A robot's 6.5 kg computer must come out forward, complete with its support. Design that support. The datum is the middle of the front bearer's top face; distances run backward.

- Two 30 mm wide steel bearers cross the frame. The rear one is 270 mm back and its top is 43 mm higher. Each takes two M5 screws from above, 340 mm apart.
- The computer stands on four rubber mounts, each held from below by an M4 screw, at 46 and 234 mm back and 310 mm apart across. Their seats are about 3 mm above the datum.
- A battery housing 120 mm wide starts 49 mm back and runs on to the rear. Its top is 9 mm above the datum.
- The frame is 420 mm wide inside, and a wall stands 285 mm back.
- Bumps reach 3 g.
- Dry, ventilated space. 150 a year.

One folded sheet can reach both bearers, so I laser cut 3 mm 5052 aluminium and bend it twice. The floor lies on the front bearer. Just ahead of the rear one it steps up 43 mm, with 4 mm to spare, and ends in a ledge on top.

The battery housing stands higher than the floor. A slot 230 mm wide, open at the back, goes round it and lets the tray slide forward. Its front corners have a 20 mm radius.

That leaves two legs 63 mm wide on a tray 356 mm wide. At 3 g the computer weighs 190 N, or 95 N a leg. The moment at the front mount is about 1.4 Nm, and the stress there under 20 MPa.

The mount screws are countersunk from below, because they must pass over the front bearer on the way out. The finish is anodised.

The part in CadQuery (millimetres):

```python
"""Computer tray. Open at the back round the battery tunnel; unscrewed, it slides out forward with the computer.
x points forward and z up; the brief's datum lies at x = 60, y = 0, z = 213."""

import cadquery as cq

FAR = 1000
CLEAR = {1.6: 1.8, 2: 2.4, 3: 3.4, 4: 4.5, 5: 5.5, 6: 6.6, 8: 9, 10: 11, 12: 12.5}
SINK = {3: 6.72, 4: 8.96, 5: 11.2}  # ISO 10642 heads
TUBE = 30
BEARER_Z = (198, 241)
POST_X = (60, -210)
PLATE_T = 3
TRAY_Z = BEARER_Z[0] + TUBE / 2 + PLATE_T
TUNNEL_X = (-538, 7.5)
COMPUTER_X = -80


def pair(gap, middle=0):
    return (middle + gap / 2, middle - gap / 2)


TRAY_SCREW_Y = pair(340)
TRAY_SCREWS, TRAY_W = [(x, y) for x in POST_X for y in TRAY_SCREW_Y], 356

back, step, front, under = POST_X[1] - 12, POST_X[1] + TUBE / 2 + 4, POST_X[0] + TUBE / 2, TRAY_Z - PLATE_T
ledge = BEARER_Z[1] + TUBE / 2
inner, outer = PLATE_T, 2 * PLATE_T  # bend radii

tunnel = (
    cq.Workplane("XY", origin=(TUNNEL_X[1] + 20 - 200, 0, 0))
    .rect(400, 230)
    .extrude(FAR)
    .edges("|Z")
    .fillet(20)
)

tray = (
    cq.Workplane("XZ")
    .moveTo(back, ledge)
    .lineTo(step - inner, ledge)
    .tangentArcPoint((inner, -inner))
    .lineTo(step, under + outer)
    .tangentArcPoint((outer, -outer))
    .lineTo(front, under)
    .lineTo(front, TRAY_Z)
    .lineTo(step + outer, TRAY_Z)
    .tangentArcPoint((-inner, inner))
    .lineTo(step + PLATE_T, ledge - inner)
    .tangentArcPoint((-outer, outer))
    .lineTo(back, ledge + PLATE_T)
    .close()
    .extrude(TRAY_W / 2, both=True)
    .cut(tunnel)
    # isolator screws, sunk from below
    .faces("<Z")
    .workplane(origin=(COMPUTER_X, 0, under))
    .rarray(188, 310, 2, 2)
    .cskHole(CLEAR[4], SINK[4], 90)
    # tray screws
    .faces(">Z")
    .workplane(origin=(0, 0, ledge + PLATE_T))
    .pushPoints(TRAY_SCREWS)
    .hole(CLEAR[5])
)

result = tray
```
